This part joins two folding propeller blades to a drone's motor, whose flat top is the datum. A round shaft head, 20 mm across and 3 mm high, stands in the middle, with four M4 threads around it at 9 mm one way and 15 mm the other. Each blade is 471 mm long from its pivot, and the propeller must sweep 1,016 mm. A blade's root is 12 mm thick with a 16 mm radius, and turns on a 14 mm long bush on an M8 bolt. At 3,900 rpm each 150 g blade, with its centre 220 mm out, pulls outward; the motor adds up to 14 N m and 290 N of lift. A flat strap over both blades will hold the bolts' upper ends. 6,000 are needed a year.

The blades' pull governs: 0.15 × 408² × 0.22 = 5.5 kN each. With the strap above, hub and strap share it, about 2.8 kN each.

The swept size puts the pivots 508 − 471 = 37 mm from the shaft. The hub is a plate 13 mm thick, 46 mm wide in the middle and 26 mm at its ends. M8 threads run through its full thickness. Beside such a hole, 18 × 13 mm of metal sees only about 12 MPa, so thread length sets the thickness.

A pillar, 28 × 16 mm, rises to 27 mm. It matches the 14 mm bushes and carries the strap on two M4 screws, with 7 mm left to each blade's root. A 20 mm recess, 3.5 mm deep, centres the hub on the shaft's head.

It is milled from 7075-T6 plate in two set-ups. Balance depends on true pivot positions, and the strong alloy holds threads well. It is tumbled and anodised.

The model, in FreeCAD:

```python
"""Hub."""

import math
import FreeCAD as App
import Part
from FreeCAD import Vector

SHAFT_HEAD_D, SHAFT_HEAD_H = 20, 3
HUB_R, HUB_END_R, HUB_T, HUB_H, BLADE_X, PILLAR = 23, 13, 13, 27, 37, (28, 16, 4)
HUB_SCREWS = [(a * 9, b * 15) for a in (1, -1) for b in (1, -1)]
PILLAR_SCREWS, PILLAR_TAP = [(a * 7, 0) for a in (1, -1)], 9
CLEAR = {3: 3.4, 4: 4.5, 5: 5.5, 6: 6.6, 8: 8.4}
PITCH = {3: 0.5, 4: 0.7, 5: 0.8, 6: 1, 8: 1.25, 12: 1, 16: 1.5, 20: 1.5}
BOTH = (1, -1)


def sin(a):
    return math.sin(math.radians(a))


def cos(a):
    return math.cos(math.radians(a))


def drill(part, holes):
    """Cuts the holes in the part."""
    for at, along, d, depth, tap in holes:  # tap: the thread's length in a hole of major diameter d
        bore = d - PITCH[d] if tap else d
        part = part.cut(Part.makeCylinder(bore / 2, depth, Vector(*at), Vector(*along)))
        if tap:
            part = part.cut(Part.makeCylinder(d / 2, tap, Vector(*at), Vector(*along)))
    return part


HUB_PILOT_DEEP = SHAFT_HEAD_H + 0.5
HUB_HOLES = [*(((s * BLADE_X, 0, HUB_T), (0, 0, -1), 8, HUB_T, HUB_T) for s in BOTH),
             *(((x, y, HUB_T), (0, 0, -1), CLEAR[4], HUB_T, 0) for x, y in HUB_SCREWS),
             *(((x, y, HUB_H), (0, 0, -1), 4, PILLAR_TAP + 2.5, PILLAR_TAP) for x, y in PILLAR_SCREWS)]
HUB_LEAN = math.degrees(math.asin((HUB_R - HUB_END_R) / BLADE_X))

# The flanks are tangent to the middle circle and the end circles
flank = [(BLADE_X + HUB_END_R * sin(HUB_LEAN), HUB_END_R * cos(HUB_LEAN)), (HUB_R * sin(HUB_LEAN), HUB_R * cos(HUB_LEAN))]
top = [Vector(x, y, 0) for x, y in flank + [(-x, y) for x, y in flank[::-1]]]
bottom = [-p for p in top]
tip = Vector(BLADE_X + HUB_END_R, 0, 0)
side = Vector(0, HUB_R, 0)
profile = Part.Wire([
    Part.LineSegment(top[0], top[1]).toShape(),
    Part.Arc(top[1], side, top[2]).toShape(),
    Part.LineSegment(top[2], top[3]).toShape(),
    Part.Arc(top[3], -tip, bottom[0]).toShape(),
    Part.LineSegment(bottom[0], bottom[1]).toShape(),
    Part.Arc(bottom[1], -side, bottom[2]).toShape(),
    Part.LineSegment(bottom[2], bottom[3]).toShape(),
    Part.Arc(bottom[3], tip, top[0]).toShape(),
])
hub = Part.Face(profile).extrude(Vector(0, 0, HUB_T))

length, width, radius = PILLAR
pillar = Part.makeBox(length, width, HUB_H, Vector(-length / 2, -width / 2, 0))
pillar = pillar.makeFillet(radius, [e for e in pillar.Edges if e.BoundBox.ZLength > HUB_H / 2])
hub = hub.fuse(pillar).removeSplitter()

hub = drill(hub, [*HUB_HOLES, ((0, 0, 0), (0, 0, 1), SHAFT_HEAD_D, HUB_PILOT_DEEP, 0)])

result = hub.removeSplitter()
Part.show(result)
```
